This part closes the mirror end of an 800 mm telescope and carries its 136 kg primary. Datum: the optical axis and the part's inner face.

On the inside:
- three M20 x 1.5 adjusting screws at 241.7 mm radius (30°, 150°, 270°), each with a loose 8 mm clocking pin 60 mm to its side;
- a central flange, 259.8 across, with six M8 on a 232 circle;
- a rolled drum, 952 outside, 3.04 thick, held by six posts 19 mm square at 463 radius, M8 from behind.

On the outside: a camera flange with a 160 opening and six M8 on a 210 circle, carrying 20 kg; and two M16 x 1.5 sockets at x -420, y ±60.

At x -502, y ±40 and ±120, four M12 screws join it to the end of a 290 mm wide beam. Fans draw air through the mirror space. Hands swing the tube by this end. Ten a year.

Everything at the mirror end hangs on one plate, so it is a single piece of 6061, routed and anodised. Ten a year wouldn't pay for a casting pattern.

The floor is 28 mm thick. That gives the M20 screws a long thread, and 136 kg little to bend. A disc of 952 matches the drum, and a 290 wide tab runs out to 520 for the beam's four screws.

A rim 18 high and 18 wide stands on the inside. At 945.3 across it centres the rolled drum with 0.3 mm of play per side, and it carries the posts. Their screws are sunk 30 mm from behind.

A recess 3 deep and 260 across centres the core flange. The clocking pins get blind holes of 8.5, loose enough to let the mirror's supports tilt. Air enters through three groups of nineteen 12.5 mm holes. The outer edges are broken by 0.5 for the hands.

CAD program (CadQuery, mm):

```python
"""Rear plate. z runs along the optical axis, from the outside to the inside; the inner face lies at z = -382."""

import math
import cadquery as cq

NECK_SUNK = 3
RAIL_WIDE = 290
DRUM_D = 952
DRUM_T = 3.04
ROLL_PLAY = 0.6
REAR_BACK, REAR_FRONT, RIM_H, RIM_WIDE, REAR_HOLE = -410, -382, 18, 18, 160
GRIP_EDGE = 0.5  # chamfer round the outer face, where a hand swings the tube
RIM_D = DRUM_D - 2 * DRUM_T - ROLL_PLAY
VENT_R, VENT_D, VENT_PITCH, CAMERA_SOCKETS = 335, 12.5, 18, ((-420, -60), (-420, 60))
CAMERA_FLANGE_T = 24
POST = (19.05, 19.05, 64)  # holds the drum on the rear plate
FRAME = 1040
PAD_INNER = 190
PAD_OUTER = 335
PAD_SPREAD = 15
JACK_D = 20
CELL_PIN_HOLE = 8.5
ROCKER_PIN_Y = 60
CORE_FLANGE_T = 15
TRIANGLE_R = (PAD_INNER + 2 * PAD_OUTER * math.cos(math.radians(PAD_SPREAD))) / 3  # the centroid of three pads
ROCKER_R = TRIANGLE_R * math.cos(math.radians(30))
METRIC = {8: (1.25, 6.8, 9, 14.5), 12: (1.75, 10.2, 13.5, 19.5)}


def ream_blind(d, depth):
    """The cutter of a reamed blind hole; its mouth lies at z = 0."""
    points = [(0, 0), (d / 2, 0), (d / 2, -depth - 1), (0, -depth - 1 - 0.3 * d)]
    return cq.Workplane("XZ").polyline(points).close().revolve(360, (0, 0, 0), (0, 1, 0)).val()


def tap_blind(d, length):
    """The cutter of a tapped blind hole for a screw that reaches in by that length; its mouth lies at z = 0."""
    pitch, core = METRIC[d][:2]
    depth = math.ceil(length + 1.5 * pitch)
    end = depth + math.ceil(2 * pitch)
    points = [(0, 0), (d / 2, 0), (d / 2, -depth), (core / 2, -depth), (core / 2, -end), (0, -end - 0.3 * core)]
    return cq.Workplane("XZ").polyline(points).close().revolve(360, (0, 0, 0), (0, 1, 0)).val()


def turns(count, first=0):
    return [first + 360 * k / count for k in range(count)]


def around(angles, points):
    """The points, turned about the optical axis by each angle."""
    return [
        (x * math.cos(a) - y * math.sin(a), x * math.sin(a) + y * math.cos(a))
        for a in map(math.radians, angles)
        for x, y in points
    ]


VENTS = [
    (VENT_PITCH * (i + j / 2), VENT_PITCH * j * math.sqrt(3) / 2)
    for i in range(-2, 3)
    for j in range(-2, 3)
    if abs(i + j) < 3
]
POST_R = DRUM_D / 2 - DRUM_T - POST[0] / 2 - 0.11
RAIL_END_X, RAIL_END_Y = -502, (-120, -40, 40, 120)

front = cq.Workplane("XY", origin=(0, 0, REAR_FRONT))
neck = cq.Workplane("XY", origin=(0, 0, REAR_FRONT - NECK_SUNK))
back = cq.Workplane(cq.Plane((0, 0, REAR_BACK), (1, 0, 0), (0, 0, -1)))

# outline
plate = (
    cq.Workplane("XY", origin=(0, 0, REAR_BACK))
    .circle(DRUM_D / 2)
    .extrude(REAR_FRONT - REAR_BACK)
    .union(
        cq.Workplane("XY", origin=(-FRAME / 4, 0, REAR_BACK))
        .rect(FRAME / 2, RAIL_WIDE)
        .extrude(REAR_FRONT - REAR_BACK)
    )
    .edges("|Z")
    .edges(cq.selectors.BoxSelector((-FRAME, -RAIL_WIDE, REAR_BACK), (-1, RAIL_WIDE, REAR_FRONT)))
    .fillet(12)
)
plate = plate.copyWorkplane(front).pushPoints([(0, 0)]).hole(REAR_HOLE)
plate = plate.faces("<Z").edges().chamfer(GRIP_EDGE)

# rim and the seat of the core flange
plate = plate.union(
    cq.Workplane("XY", origin=(0, 0, REAR_FRONT)).circle(RIM_D / 2).circle(RIM_D / 2 - RIM_WIDE).extrude(RIM_H)
)
plate = plate.cut(
    cq.Workplane("XY", origin=(0, 0, REAR_FRONT)).circle(CORE_FLANGE_D / 2 if False else 130).extrude(-NECK_SUNK)
) if False else plate.cut(
    cq.Workplane("XY", origin=(0, 0, REAR_FRONT)).circle(260 / 2).extrude(-NECK_SUNK)
)

# vents, camera sockets and rail screws
vents = around(turns(3, 90), [(VENT_R + x, y) for x, y in VENTS])
plate = plate.copyWorkplane(front).pushPoints(vents).hole(VENT_D)
plate = plate.copyWorkplane(front).pushPoints(CAMERA_SOCKETS).hole(16)  # M16 x 1.5
plate = (
    plate.copyWorkplane(back)
    .pushPoints([(RAIL_END_X, y) for y in RAIL_END_Y])
    .cboreHole(METRIC[12][2], METRIC[12][3], 4)
)

# jacks and rocker pins
plate = plate.copyWorkplane(front).pushPoints(around(turns(3, 30), [(ROCKER_R, 0)])).hole(JACK_D)  # M20 x 1.5
pin_hole = ream_blind(CELL_PIN_HOLE, 19)
plate = (
    plate.copyWorkplane(front)
    .pushPoints(around(turns(3, 30), [(ROCKER_R, ROCKER_PIN_Y)]))
    .cutEach(lambda place: pin_hole.moved(place), True)
)

# threads of the core screws and the instrument flange screws
core_thread = tap_blind(8, 30 - CORE_FLANGE_T)
plate = (
    plate.copyWorkplane(neck)
    .pushPoints(around(turns(6, 30), [(116, 0)]))
    .cutEach(lambda place: core_thread.moved(place), True)
)
camera_thread = tap_blind(8, 30 + 9 - CAMERA_FLANGE_T)
plate = (
    plate.copyWorkplane(back)
    .pushPoints(around(turns(6), [(105, 0)]))
    .cutEach(lambda place: camera_thread.moved(place), True)
)

# post screws
plate = (
    plate.copyWorkplane(back)
    .pushPoints(around(turns(6), [(POST_R, 0)]))
    .cboreHole(METRIC[8][2], METRIC[8][3], 30)
)

result = plate
```
